Please design the piece that joins an exhaust pipe to the silencer of a 460 cm³ petrol engine. The silencer's port has a 25 mm bore. Two M6 threads, 12 mm deep, lie 23 mm from its centre on opposite sides. The pipe is stainless steel, 28 mm outside, and leaves square to the face; it will be welded to your piece.

The joint runs hot, shakes at 60 Hz and gets rained on when the engine is still warm. A spanner must reach both bolt heads, which are 10 mm across flats. A bracket elsewhere carries the pipe's weight. The yearly need is 200.

With only two bolts, the flange must be stiff enough to press on the port between them, so I make it 6 mm thick. An M6 × 16 bolt then enters 10 mm of the 12 mm thread. Stainless steel 304 welds to the pipe without a change of metal and needs no coating that would burn off.

It is a laser-cut flat blank. The outline is a slot shape, 66 × 42 mm, which follows the line of the bolts. It leaves about 7 mm of metal beside the pipe's hole and beyond each bolt hole.

The centre hole is 28.2 mm, so the 28 mm pipe slips in for welding. The bolt holes are 6.6 mm. A bolt head's corner comes within 17.2 mm of the centre and the pipe ends at 14 mm, so the weld must stay under 3 mm wide.

CAD program (FreeCAD, mm):

```python
"""Pipe flange."""

import FreeCAD as App
import Part
from FreeCAD import Vector

CLEAR = {3: 3.4, 4: 4.5, 5: 5.5, 6: 6.6, 8: 9, 10: 11, 12: 13.5, 16: 16.5}  # clearance holes
SEAM = 0.2  # play of the pipe in the hole that it is welded into
PLATE_T = 6
EXHAUST_BOLTS = (-23, 23)
EXHAUST_D = 28

length, width = 66, 42
r = width / 2
c = length / 2 - r
outline = Part.Wire([
    Part.LineSegment(Vector(-c, -r, 0), Vector(c, -r, 0)).toShape(),
    Part.Arc(Vector(c, -r, 0), Vector(c + r, 0, 0), Vector(c, r, 0)).toShape(),
    Part.LineSegment(Vector(c, r, 0), Vector(-c, r, 0)).toShape(),
    Part.Arc(Vector(-c, r, 0), Vector(-c - r, 0, 0), Vector(-c, -r, 0)).toShape(),
])
plate = Part.Face(outline).extrude(Vector(0, 0, PLATE_T))

holes = [Part.makeCylinder((EXHAUST_D + SEAM) / 2, PLATE_T + 2, Vector(0, 0, -1))]
for u in EXHAUST_BOLTS:
    holes.append(Part.makeCylinder(CLEAR[6] / 2, PLATE_T + 2, Vector(u, 0, -1)))

result = plate.cut(holes)
Part.show(result)
```
